In the head of a small laser engraver, a circuit board lies between a heat sink and a fan. Two identical spacers, one on each side of the board, keep it clear of both.

1. Heat sink and fan are 30 mm square, and so is the board but for a tongue behind; the sink's corners have a radius of 2, and two ribs stand 5 out of its back. Four M3 screws on a 24 mm square clamp the whole stack.
2. Within the 30 mm square, parts on the board stand up to 2.1 high; on the tongue, a socket 6 high begins 15.25 from the centre. A temperature probe, 2.3 across, drops into the sink 10.8 from the centre.
3. The fan's opening is 27.6 across, and its air must pass through to the sink.
4. A small lamp on the board shows that the laser has power, and the user should see it glow from the side.
5. The spacer must not short the board's tracks.

Quantity is 8,000 a year, without tooling.

The lamp and the board's tracks ask for something clear to light and insulating, so the spacer is red acrylic. The edge glows when the lamp is on. It is a flat shape and comes off the laser finished.

Sheet of 3 mm leaves 0.9 over the tallest part within the square. The socket on the tongue stands 0.25 clear of the ring's edge. The outline repeats the sink's 30 mm square with its 2 mm corners, so the stack's sides are flush except behind, at the board's tongue and the sink's ribs.

I open the middle to 26. That is close to the fan's 27.6, so little air is lost, and the probe, which reaches 11.95 from the centre, clears it by 1 mm. The sides are then 2 mm wide at their middle, and 2.4 mm remains between the opening and each 3.2 screw hole. The thinnest wall is the 1.4 mm between each hole and the outer edge. The screws press beside the holes, in the corners, where the ring is widest.

How warm the sink gets under the acrylic is still to be tested.

CAD program (CadQuery, mm):

```python
"""Red ring."""

import cadquery as cq

SINK_W = 30
SINK_CORNER = 2
RING_T, RING_BORE, RING_HOLE = 3, 26, 3.2
FAN_PITCH = 24


ring = (
    cq.Workplane("XY")
    .box(SINK_W, SINK_W, RING_T, centered=(True, True, False))
    .edges("|Z")
    .fillet(SINK_CORNER)
    .faces(">Z")
    .workplane(origin=(0, 0, RING_T))
    .hole(RING_BORE)
    .faces(">Z")
    .workplane(origin=(0, 0, RING_T))
    .rect(FAN_PITCH, FAN_PITCH, forConstruction=True)
    .vertices()
    .hole(RING_HOLE)
)

result = ring
```
